- Job: the level base that carries the rest of a toy car. 20,000 a year.
- Datum: centre line over the rear axle; x forward, y left, mm.
- Side plates: slots 9.9 x 2 at x 0 and 75, 2.5 to 4.5 above the axles. Inner faces y ±21 rear, ±18.5 front. Skirts span x -22.8 to 24.3 and 54.7 to 95.3.
- Tyres: Ø39, from y 25.5 rear, 23 front.
- Motor: can Ø24.4 x 12.3 across the car, centre (2.5, -2.3), 14.8 above the axle, held within 0.2.
- Its two plates: tabs 8 x 2 at x -11.35 and 15.7, y -5.
- Axle gear: Ø25.8, y 9.35 to 11.35, floats 0.5; hub Ø4.4 to y 15.35.
- Antenna: M2 screw (40.5, -6.5), 0.8 wire hook (50.6, -7.8); lead descends at (36, 25).
- Taped on top: receiver 24 x 19 at (31.5, 6.5); loaded cell holder 58 x 32, 54 g, at (74, 0).
- Hits walls at 1.4 m/s. Room: 185 x 95.

Most of the neighbours need an accurate hole or tab in one plane, so the part is a flat 2 mm plywood plate, laser-cut in one setting.

- Four tabs, 10 mm wide, grip the 9.9 mm slots of the side plates. Their corners taper to start easily.
- The motor rests on the edges of a 13.1 x 12.5 mm window. A 0.1 mm error in its length shifts the can only 0.03 mm in height, well inside the 0.2 mm allowed.
- Slots of 7.9 mm hold the motor plates' tabs.
- The gear turns in a 28 x 5.5 mm slot, with 1.75 mm free on each side against 0.5 mm of float. The hub passes 0.3 mm below the deck, so the slot is notched over it.
- Wells leave the tyres free.
- A window in each side lug saves weight; the left one passes the antenna lead.
- The nose, rounded to 4 mm, reaches well ahead of the front tyres and takes the knocks.

The model, in CadQuery:

```python
"""Chassis, drawn with its underside on z = 0, which lies 2.5 above the axles; AXLE_Z, DECK_Z, DECK_TOP and MOTOR_Z count from the floor."""

import math
import cadquery as cq

PLY = 2
GRIP = 0.1  # a slot is this much shorter than its tab, and as wide as the sheet; a trial cut sets both for each batch
TAB_TAPER = (0.4, 0.7)  # off each corner of a tab, across and along; across the sheet the kerf's wider mouth leads it in
SLIDE = 0.2  # the motor can's play along its own axis, across the window
TAB = 10  # into the side plates
MOTOR_TAB = 8
WHEELBASE = 75
TYRE_R = 19.5
AXLE_Z = TYRE_R
DECK_Z = AXLE_Z + 2.5
DECK_TOP = DECK_Z + PLY
FRONT_Y, REAR_Y = 18.5, 21  # inner faces of the side plates
FRONT_WELL = (WHEELBASE - 20.5, WHEELBASE + 20.5)
REAR_WELL = (-23, 24.5)
NOSE = [(122.3, 0), (113.5, 17), (115.5, 23), (107, 32), (FRONT_WELL[1], 32)]
NOSE_R = 4
NOSE_WINDOW = [(115, 0), (107.5, 14.5), (109, 19), (102, 22), (102, 0)]
LUG = [(FRONT_WELL[0], 22.5), (37.5, 35.5), (REAR_WELL[1], 35.5)]
LUG_WINDOW = [(33.5, 23.2), (43, 23.2), (33.5, 29.5)]
TAIL = [(REAR_WELL[0], 40.5), (-32, 40.5), (-43.5, 33.5), (-43.5, 0)]
TAIL_WINDOW = [(-38, 18), (-31, 19), (-31, 34), (-38, 29.5)]
GEAR_SLOT, HUB_NOTCH = (28, 5.5), (6, 6)
MODULE = 0.5
PINION_TEETH, GEAR_TEETH = 10, 50
CENTRES = MODULE * (PINION_TEETH + GEAR_TEETH) / 2
PINION_SEAT = 4.5
MOTOR_D, MOTOR_L = 24.4, 12.3
MOTOR_SHAFT_L = 8
MOTOR_X, MOTOR_Y = 2.5, -2.3
MOTOR_Z = AXLE_Z + math.sqrt(CENTRES**2 - MOTOR_X**2)
MOTOR_FACE = MOTOR_Y + MOTOR_L / 2
PINION_Y = MOTOR_FACE + MOTOR_SHAFT_L - PINION_SEAT
MESH_Y = PINION_Y + 3
CRADLE_Y = -5
MOTOR_PAD_GAP = 0.65
CRADLE_X = (-(MOTOR_D + PLY) / 2 - MOTOR_PAD_GAP, (MOTOR_D + PLY) / 2)  # from the motor's axis to the middle of each plate
SCREW_HOLE = 2.2
CAR_EYE_R = 1.6
CAR_EYE_ANGLE = 240
CAR_TAIL, HOOK_HOLE = 6, 1.6
TAIL_BEND_AT = cq.Vector(
    2 * CAR_EYE_R * math.cos(math.radians(CAR_EYE_ANGLE - 180)),
    2 * CAR_EYE_R * math.sin(math.radians(CAR_EYE_ANGLE - 180)),
)
HOOK_AT = TAIL_BEND_AT + cq.Vector(CAR_TAIL + CAR_EYE_R, CAR_EYE_R)
CAR_ANTENNA_AT, CAR_ANTENNA_TURN = (40.5, -6.5), 18


def can_window(distance):
    """Length and width of a window whose edges bear on the motor's can, that far from its axis."""
    return 2 * math.sqrt((MOTOR_D / 2) ** 2 - distance**2), MOTOR_L + SLIDE


def tab(width):
    """A tab with tapered corners, which stands toward +y on an edge along x."""
    half = [(width / 2, -PLY), (width / 2, PLY - TAB_TAPER[1]), (width / 2 - TAB_TAPER[0], PLY)]
    return cq.Workplane("XY").polyline(half + [(-x, y) for x, y in half[::-1]]).close().extrude(PLY)


half = [*NOSE, (FRONT_WELL[1], FRONT_Y), (FRONT_WELL[0], FRONT_Y), *LUG, (REAR_WELL[1], REAR_Y), (REAR_WELL[0], REAR_Y), *TAIL]
chassis = cq.Workplane("XY").polyline(half).close().extrude(PLY)
for x, y in ((0, REAR_Y), (WHEELBASE, FRONT_Y)):  # a tab over each axle
    chassis = chassis.union(tab(TAB).translate((x, y, 0)))
for window in (NOSE_WINDOW, LUG_WINDOW, TAIL_WINDOW):
    chassis = chassis.cut(cq.Workplane("XY").polyline(window).close().extrude(PLY))
chassis = chassis.mirror("XZ", union=True).edges("|Z").edges(">X").fillet(NOSE_R)

seat = cq.Workplane("XY").center(MOTOR_X, MOTOR_Y).rect(*can_window(MOTOR_Z - DECK_TOP)).extrude(PLY)  # the can's seat
cradle_slots = (
    cq.Workplane("XY")
    .pushPoints([(MOTOR_X + x, CRADLE_Y) for x in CRADLE_X])
    .rect(PLY, MOTOR_TAB - GRIP)
    .extrude(PLY)
)
gear_slot = cq.Workplane("XY").center(0, MESH_Y).rect(*GEAR_SLOT).extrude(PLY)
hub_notch = cq.Workplane("XY").center(0, MESH_Y + HUB_NOTCH[1] / 2).rect(*HUB_NOTCH).extrude(PLY)
antenna_holes = (
    cq.Workplane("XY", origin=(*CAR_ANTENNA_AT, 0))
    .transformed(rotate=(0, 0, CAR_ANTENNA_TURN))
    .circle(SCREW_HOLE / 2)
    .moveTo(HOOK_AT.x, -HOOK_AT.y)
    .circle(HOOK_HOLE / 2)
    .extrude(PLY)
)

result = chassis.cut(seat).cut(cradle_slots).cut(gear_slot).cut(hub_notch).cut(antenna_holes)
```
